Two side bars of a sliding frame, each 15 mm thick and 74 mm high, must be tied at their rear ends so that they stay parallel with 100 mm between them; 200 frames are built a year. Measured from the bars' underside, each bar has holes for M6 screws at 29 and 57 mm and a 5 mm dowel, at 9 mm in the near bar and 15 mm in the far one, and a floor sheet lies on the bars' top. A fixed air cylinder of 27 mm diameter, with its axis midway between the bars and 9 mm up, passes through the tie as the frame travels; its throttle, 15 mm across corners, stands on top of it and reaches 58.5 mm up, and the swung arm at the frame's front end twists the frame with about 20 N·m.

The cylinder and its throttle must pass, so the tie becomes an arch, open at the bottom. The opening is 32 mm wide around the cylinder, 2.5 mm clear on each side, and narrows to 20 mm for the throttle, again 2.5 mm clear on each side. It ends at 62 mm, 3.5 mm above the throttle, and leaves a 12 mm bridge under the floor sheet.

I mill it from 12 mm aluminium 6061 plate. That thickness leaves 3 mm on each side of the M6 threads, which run 13 mm deep into the edges. The radii of 8 and 10 mm in the opening suit an ordinary end mill and keep the bridge's corners free of notches. The dowel holes follow the bars' two different heights, so the plate can't be fitted the wrong way round.

CAD program (FreeCAD, mm):

```python
"""Rear plate."""

import math
import FreeCAD as App
import Part
from FreeCAD import Vector

Y = Vector(0, 1, 0)
PITCH = {3: 0.5, 4: 0.7, 5: 0.8, 6: 1, 8: 1.25, 10: 1.5}
CORE = {3: 2.5, 4: 3.3, 5: 4.2, 6: 5, 8: 6.8, 10: 8.5}
DOWEL = 5
DOWEL_LEAD = 0.3
RISER_H = 178
PEDESTAL_H = 144
SWIVEL_H = 30
PEDESTAL_Z = RISER_H + SWIVEL_H
POST_H = 100
POST_Z = PEDESTAL_Z + PEDESTAL_H
HEAD_T = 12
HEAD_Z = POST_Z + POST_H
HEAD_TOP = HEAD_Z + HEAD_T
CARRIAGE_H = 24
FRAME_W = 130
BAR_T = 15
BAR_H = 74
FRAME_Z = HEAD_TOP + CARRIAGE_H
INNER_W = FRAME_W - 2 * BAR_T
PLATE_T = 12
REAR_SCREWS = (517, 545)
REAR_DOWEL = {-1: 497, 1: 503}
REAR_NOTCH = (20, 550)  # width and top of the way for the slide cylinder's throttle
SMALL = dict(bore=25, tube=26.5, cap=27, front=24, rear=21, piston=24, nose=(22, 1.5, 22), rod=10, thread=(10, 1.25, 22))


def bore(shape, points, way, d, depth, lead=0):
    """A flat-bottomed or through hole, with a lead-in chamfer if asked."""
    for p in points:
        shape = shape.cut(Part.makeCylinder(d / 2, depth, p, way * -1))
        if lead:
            shape = shape.cut(Part.makeCone(d / 2 + lead, d / 2, lead, p, way * -1))
    return shape


def drilled(shape, points, way, d, depth):
    """A blind hole that ends in the 140 degree point of the drill."""
    shape = bore(shape, points, way, d, depth)
    for p in points:
        shape = shape.cut(Part.makeCone(d / 2, 0, d / 2 * math.tan(math.radians(20)), p - way * depth, way * -1))
    return shape


def tapped(shape, points, way, size, depth):
    """A blind thread, drilled three pitches deeper."""
    shape = drilled(shape, points, way, CORE[size], depth + 3 * PITCH[size])
    return bore(shape, points, way, size, depth)


def reamed(shape, points, way, d, depth):
    """A blind dowel hole with its lead-in, and room for the air under it."""
    shape = drilled(shape, points, way, round(d - 0.2, 1), depth + 1)
    return bore(shape, points, way, d, depth, DOWEL_LEAD)


def outline(*corners):
    """A polygon face in the YZ plane; a corner's third number is its radius."""
    runs = []
    for before, here, after in zip(corners[-1:] + corners[:-1], corners, corners[1:] + corners[:1]):
        p, radius = Vector(0, *here[:2]), here[2] if len(here) > 2 else 0
        a, b = (Vector(0, *before[:2]) - p).normalize(), (Vector(0, *after[:2]) - p).normalize()
        half = a.getAngle(b) / 2
        reach = radius / math.tan(half)
        runs.append([p + a * reach, p + (a + b).normalize() * (radius / math.sin(half) - radius), p + b * reach] if radius else [p])
    edges = []
    for run, following in zip(runs, runs[1:] + runs[:1]):
        if len(run) > 1:
            edges.append(Part.Arc(*run).toShape())
        if (run[-1] - following[0]).Length > 1e-6:
            edges.append(Part.makeLine(run[-1], following[0]))
    return Part.Face(Part.Wire(edges))


half, tail, neck, top = INNER_W / 2, SMALL["cap"] / 2 + 2.5, REAR_NOTCH[0] / 2, REAR_NOTCH[1] - FRAME_Z
side = [(half, BAR_H), (half, 0), (tail, 0), (tail, 18, 10), (neck, 28, 10), (neck, top, 8)]  # the cylinder's tail passes the notch, with its throttle and hose
profile = outline(*side, *[(-y, *rest) for y, *rest in side[::-1]])
plate = profile.translated(Vector(-PLATE_T / 2, 0, 0)).extrude(Vector(PLATE_T, 0, 0))
for way in (Y, Y * -1):
    edge = lambda z: Vector(0, way.y * INNER_W / 2, z - FRAME_Z)
    plate = tapped(plate, [edge(z) for z in REAR_SCREWS], way, 6, 13)
    plate = reamed(plate, [edge(REAR_DOWEL[round(way.y)])], way, DOWEL, 6)

result = plate
Part.show(result)
```
